Design the last piece of the filler wire's path on a TIG welding torch. It takes 1.0 mm steel wire from a brass holder and aims it into the weld pool.

Measure from the tungsten's tip, with the torch axis vertical. The holder has a 5.1 mm socket, 12 mm deep, and the wire comes down to it through a 3 mm bore. The socket's floor lies 47.8 mm beside the torch axis and 82.5 mm above the tip. Its axis lies in one plane with the torch and leans 20° toward it on the way down. The wire must cross the torch axis 3 to 5 mm below the tip.

Keep clear of the gas cup, 18 mm in diameter, narrowing to 14 mm over its last 8 mm and ending 7 mm above the tip, and of a 24 mm ring round it from 21 to 31 mm above the tip. The arc's heat and spatter reach the outlet. Wire feeds at up to 5 m/min. Quantity: 300 a year.

A straight tube would send the wire across the torch axis about 49 mm below the tungsten, so the tube has to bend toward the arc. It runs straight for 55 mm, 12 of them in the socket, then turns 26° and ends in a 2 mm straight. The wire leaves at 46° to the torch axis and crosses it about 4 mm below the tip. The outlet stays about 5 mm clear of the cup.

I use copper tube, 5 mm outside with a 1.5 mm wall. It conducts the arc's heat back to the holder, and it solders into the brass socket. The 2 mm bore leaves the 1 mm wire free to slide round the curve. But under the holder's 3 mm bore a square inlet would leave a ledge 0.5 mm wide, on which the wire's end would catch when it is threaded. So the inlet has a 60° countersink, 3.5 mm across and 1.3 mm deep. It is wider than the holder's bore even when the tube sits 0.05 mm off centre in its socket, and it leaves 0.75 mm of wall at the tube's end.

The bend radius is 50 mm, ten tube diameters, which is gentle for both the thick wall and the wire. The piece is about 80 mm long with a single bend, so it needs only a simple former. The 2 mm beyond the bend is too short to hold, so the tube is bent from a 95 mm length and its outlet end is trimmed afterwards.

The model, in CadQuery:

```python
"""Guide tube. The origin is the middle of its inlet, on the socket's floor; z points up the socket's axis, and the torch lies toward -x."""

import math

import cadquery as cq

GUIDE_TUBE_D = 5
GUIDE_TUBE_WALL = 1.5
GUIDE_TUBE_RUN = 55
GUIDE_TUBE_R = 50
GUIDE_TUBE_BEND = 26
GUIDE_TUBE_END = 2
GUIDE_TUBE_SINK = 3.5  # across the inlet's countersink, wider than the holder's 3 mm bore

bend = math.radians(GUIDE_TUBE_BEND)
path = (
    cq.Workplane("XZ")
    .lineTo(0, -GUIDE_TUBE_RUN)
    .tangentArcPoint((-GUIDE_TUBE_R * (1 - math.cos(bend)), -GUIDE_TUBE_R * math.sin(bend)))
    .line(-GUIDE_TUBE_END * math.sin(bend), -GUIDE_TUBE_END * math.cos(bend))
)

sink = cq.Solid.makeCone(
    0, GUIDE_TUBE_SINK, GUIDE_TUBE_SINK * 3 ** 0.5, pnt=cq.Vector(0, 0, -GUIDE_TUBE_SINK * 3 ** 0.5 / 2)
)  # 60 degrees; its middle lies on the inlet, where it is GUIDE_TUBE_SINK across

result = (
    cq.Workplane("XY")
    .circle(GUIDE_TUBE_D / 2)
    .circle(GUIDE_TUBE_D / 2 - GUIDE_TUBE_WALL)
    .sweep(path)
    .cut(cq.Workplane(obj=sink))
)
```
